An enclosure's door can be hung on the left or the right, so both sides of its front gutter have holes for hinge screws. Six holes on the unused side must be closed.
- Hole: 7 mm, in painted steel sheet 1.2 mm thick.
- Outside, the flat floor round the hole reaches only 6.6 mm from its axis on one side, where the sheet bends away.
- The shut door's edge stands 3 mm in front of that floor.
- Water from hosing and dust reach the outside (IP66).
- When the door changes sides on site, the six move to the other gutter. They go in by hand from outside.
- No load but the water's.
- 120,000 a year.

Each hole needs a stopper that seals, goes in by thumb and comes out again. Soft TPE does all three, and injection moulding makes it in one shot.

The head lies outside, so water presses it onto the sheet. It is 13 mm across, which just stays on the flat floor, and 1.5 mm thick, which leaves 1.5 mm to the door's edge. It has no hole through it.

The neck is 7.28 mm in diameter for a 7 mm hole, so it is squeezed all round and seals there a second time. It is as long as the sheet is thick. Behind it a barb of 7.84 mm holds the plug in. The barb tapers to 5.8 mm at its tip, which finds the hole by itself.

Neck and barb are hollow from the inside. The wall can then fold inwards as the barb passes the hole, both going in and coming out.

The part in FreeCAD (millimetres):

```python
"""Hinge plug."""

import FreeCAD as App
import Part
from FreeCAD import Vector

BODY_T = 1.2
SEAT_HOLE = 7


def turned(profile):
    """A round piece from its half section (radius, height)."""
    points = [Vector(x, 0, z) for x, z in profile]
    face = Part.Face(Part.makePolygon(points + points[:1]))
    return face.revolve(Vector(0, 0, 0), Vector(0, 0, 1), 360)


hole = SEAT_HOLE

r = hole / 2
neck, barb = 1.04 * r, 1.12 * r

result = turned([(0, -1.5), (r + 2, -1.5), (r + 3, -0.8), (r + 3, 0), (neck, 0), (neck, BODY_T), (barb, BODY_T),
               (r - 0.6, 5), (r - 1.6, 5), (r - 1.8, 0), (0, 0)])
Part.show(result)
```
